- Joins a scale's pan to one leg of the wire bail that it hangs from.
- Datum: centre of the pan's underside, heights upward.
- Bail leg: upright, hard stainless wire 5 mm thick, 155 mm from the centre, ending at height 14.5.
- Pan: 0.8 mm stainless. Its wall leans outward by 21° from 126.5 mm radius at the base. Its rolled rim reaches 149 mm radius, with its underside at height 34.5.
- Holes in the wall: two of 4.3 mm for M4, at height 25.5, 9.5 mm either side of the leg's plane.
- Load: 77 N straight up the leg in overload. The thin wall is the weak neighbour.
- Wet, washed daily, close to food.
- Two per scale, so 60,000 a year.

The leg stands about 19 mm outside the screws, so the ear must carry a moment as well as a pull. It is a 1.5 mm strip of stainless 304, wrapped round the leg and closed to a double web 0.2 mm apart. On edge and 20 mm tall, the web sees only 77 × 19 / 200 = 7 MPa.

Behind the web the strip turns out into two feet, 18 mm tall, each lying square to its own screw on the wall. Two wide feet spread the moment over the thin pan better than a single tab would.

The ear's top is at height 34.5, just under the rim. The sleeve has a 5.1 mm bore and is welded to the leg's end. Blanking, then wrapping round a mandrel on a multi-slide, suits the volume. Stainless needs no plating that washing could wear off.

The model, in OpenSCAD:

```openscad
// Pan ear. A strip wrapped round the bail's leg; its two feet lie on the pan's wall.

$fn = 96;
eps = 0.01;

SHEET = 1.5;  // the strip's thickness, and the inside radius of its bends at the waist and the feet
M4_CLEAR = 4.3;
BAIL_D = 5;
BAIL_X = 155;
PAN_H = 38;
PAN_FLOOR_R = 126.5;
PAN_BEAD = 3.5;
PAN_WALL = 21;
EAR_TOP = PAN_H - PAN_BEAD;
EAR_H = 20;
EAR_NECK = 40;
EAR_GAP = 0.2;
EAR_FOOT = 16.5;
EAR_SCREW_Y = 9.5;
EAR_SCREW_Z = EAR_TOP - EAR_H / 2 + 1;

seat_r = PAN_FLOOR_R + EAR_SCREW_Z * tan(PAN_WALL);
seat_turn = asin(EAR_SCREW_Y / seat_r);

// Where a screw of the right ear leaves the pan's wall: z points out of the pan.
module ear_seat() {
    rotate([0, 0, seat_turn])
        translate([seat_r, 0, EAR_SCREW_Z])
            rotate([0, 90 + PAN_WALL, 0])
                children();
}

// The point at an angle on a circle.
function around(centre, radius, angle) = centre + radius * [cos(angle), sin(angle)];

// The points along an arc, both ends included.
function arc(centre, radius, from, to) =
    let (steps = ceil(abs(to - from) * $fn / 360))
    [for (i = [0:steps]) around(centre, radius, from + (to - from) * i / steps)];

web = (EAR_GAP + SHEET) / 2;
bend = 1.5 * SHEET;
half = SHEET / 2;
wrap = (BAIL_D + 0.1 + SHEET) / 2;
neck = ((wrap + bend) * cos(EAR_NECK) - bend - web) / sin(EAR_NECK);

// the foot's frame: x points out of the pan, z up its wall
seat = [seat_r * cos(seat_turn), EAR_SCREW_Y, EAR_SCREW_Z];
outward = [cos(PAN_WALL) * cos(seat_turn), cos(PAN_WALL) * sin(seat_turn), -sin(PAN_WALL)];
screw = seat + outward * half;
tilt = atan2(-outward[2], outward[0]);
lean = outward[1] / norm([outward[0], outward[2]]);
corner = [(screw[1] - web) * lean, web];
toe = [(screw[1] - EAR_FOOT) * lean, EAR_FOOT];
toe_r = 3;
heel = [corner[0] + bend + 1, web];

// The world's x and z of a point in the foot's frame.
function fold_xz(x, z) = [
    screw[0] + x * cos(tilt) + z * sin(tilt),
    screw[2] - x * sin(tilt) + z * cos(tilt)
];

// sleeve round the bail, with a throat and a waist on either side
sleeve = [BAIL_X, 0];
turn = 90 + EAR_NECK;
left = around(around(sleeve, wrap + bend, turn), neck, turn + 90);
right = [left[0], -left[1]];
outer = wrap + half;
inner = wrap - half;
near = bend - half;
far = bend + half;
start = 270;
end = 270 + EAR_NECK;

module loop() {
    translate([0, 0, EAR_TOP - EAR_H])
        linear_extrude(EAR_H)
            polygon(concat(
                arc(left, near, start, end),
                arc(sleeve, outer, turn, -turn),
                arc(right, near, -end, -start),
                arc(right, far, -start, -end),
                arc(sleeve, inner, -turn, turn),
                arc(left, far, end, start)
            ));
}

// foot on the pan's wall, bent out of the web
slant = norm([1, lean]);
tip = half / slant * [1, lean];
foot_h = EAR_H - 2;
foot_turn = atan(lean);
foot_bend = [corner[0] + bend * (slant - lean), web + bend];
toe_end = toe + eps * [-lean, 1];

module foot_profile() {
    polygon(concat(
        [[heel[0], web - half], [heel[0], web + half]],
        arc(foot_bend, near, 270, 180 + foot_turn),
        [toe_end + tip, toe_end - tip],
        arc(foot_bend, far, 180 + foot_turn, 270)
    ));
}

// The foot seen square to the pan's wall, with its toe at x = 0.
module foot_outline() {
    hull() {
        for (side = [-1, 1])
            translate([-toe_r, side * (foot_h / 2 - toe_r)])
                circle(toe_r);
        translate([-EAR_FOOT - SHEET, -foot_h / 2])
            square([1, foot_h]);
    }
}

module foot() {
    translate([screw[0], 0, screw[2]])
        rotate([0, tilt, 0])
            intersection() {
                linear_extrude(EAR_H, center = true)
                    foot_profile();
                translate([toe[0], toe[1], 0])
                    rotate([0, 0, foot_turn])
                        rotate([90, 0, 90])
                            linear_extrude(4 * bend, center = true)
                                foot_outline();
            }
}

// web between the waist and the foot
module plate() {
    translate([0, web + half, 0])
        rotate([90, 0, 0])
            linear_extrude(SHEET)
                polygon([
                    [left[0], EAR_TOP - EAR_H],
                    [left[0] + eps, EAR_TOP - EAR_H],
                    [left[0] + eps, EAR_TOP],
                    [left[0], EAR_TOP],
                    fold_xz(heel[0], foot_h / 2),
                    fold_xz(heel[0] - eps, foot_h / 2),
                    fold_xz(heel[0] - eps, -foot_h / 2),
                    fold_xz(heel[0], -foot_h / 2)
                ]);
}

module leg() {
    difference() {
        union() {
            plate();
            foot();
        }
        ear_seat()
            cylinder(d = M4_CLEAR, h = 4 * SHEET, center = true);
    }
}

module ear() {
    loop();
    leg();
    mirror([0, 1, 0])
        leg();
}

ear();
```
